A bar store under a workshop trolley needs a door at its left end, so that 2.3 kg of steel bars can't slide out when the trolley is pushed or carried. Quantity: 500 a year.

All sizes are from the store's lower front outer edge. The end is 90 mm wide and 37 mm high, and the trolley's flat tray lies directly on top of it. The hinge pin stands upright 89 mm back. Its knuckle is 3.7 mm across, and its leaf lies on the door's outer face with two 2.5 mm rivets 6.6 mm from the pin, at heights 10 and 30. An M4 thumb screw with a 12 mm head goes into a fixed nut 11.5 mm back, at height 20.

The door must swing right round and fold back under the tray, where a stop meets it 83 mm from the pin. Expect oily hands and knocks.

The bars push on the door with about 23 N if the trolley stands on end, so a flat plate is enough. I cut it by laser from 2.5 mm DC01 steel, stiff enough to take knocks without folded edges, then tumble and powder coat it.

It is 86.9 mm wide, which leaves 0.3 mm to the hinge knuckle. The height is 36 mm, 1 mm less than the store, because the top edge has to pass under the tray when the door folds back. Measured from the pin the plate reaches 89 mm, so the stop at 83 mm meets it near its free end and the hinge sees little leverage.

Two 2.7 mm holes take the hinge rivets. They are plugged while the door is coated, because 0.1 mm of powder all round would close them to 2.5 mm and leave the 2.5 mm rivets no play. The thumb screw's hole is 5.2 mm, so the M4 screw still finds its nut when hinge and weld are slightly out, and the 12 mm head covers it. The front corners are rounded to 4 mm.

The part in CadQuery (millimetres):

```python
"""Store door."""

import cadquery as cq

TRAY_T = 2.5  # sheet thickness of door, store and tray
BEND_R = 1.5
SEAM = 0.6  # half of it is left between door and knuckle, before coating
TRAY_R = BEND_R + TRAY_T
COVER_HOLE = 5.2  # for M4 screws across bends and welds
STORE_Y = 78
STORE_W = 90
STORE_H = 37
DOOR_TOP_GAP = 1
HINGE_H = 20  # middle of hinge and catch above the store's underside
DOOR_LUG_HOLE = 9
CATCH_Y = STORE_Y + TRAY_T + DOOR_LUG_HOLE
HINGE_T = 0.9  # leaf thickness
HINGE_K = 3.7  # knuckle diameter
HINGE_HOLE = 2.7  # rivet hole
HINGE_HX = [6.6, 6.6]  # each hole of a leaf: from the pin's axis
HINGE_HY = [-10, 10]  # each hole of a leaf: along the pin, from the middle
HINGE_OFFSET = HINGE_K / 2 - HINGE_T  # the leaves lie outside the door and the rear wall, the knuckle in the corner between them
HINGE_Y = STORE_Y + STORE_W - HINGE_OFFSET

door = (
    cq.Workplane("YZ")
    .rect(HINGE_Y - (HINGE_K + SEAM) / 2 - STORE_Y, STORE_H - DOOR_TOP_GAP, centered=False)
    .extrude(-TRAY_T)
    .edges("|X and <Y")
    .fillet(TRAY_R)
    .faces(">X")
    .workplane(origin=(0, 0, 0))
    .pushPoints([(HINGE_Y - STORE_Y - y, HINGE_H + z) for y, z in zip(HINGE_HX, HINGE_HY)])
    .hole(HINGE_HOLE)
    .pushPoints([(CATCH_Y - STORE_Y, HINGE_H)])
    .hole(COVER_HOLE)
)

result = door
```
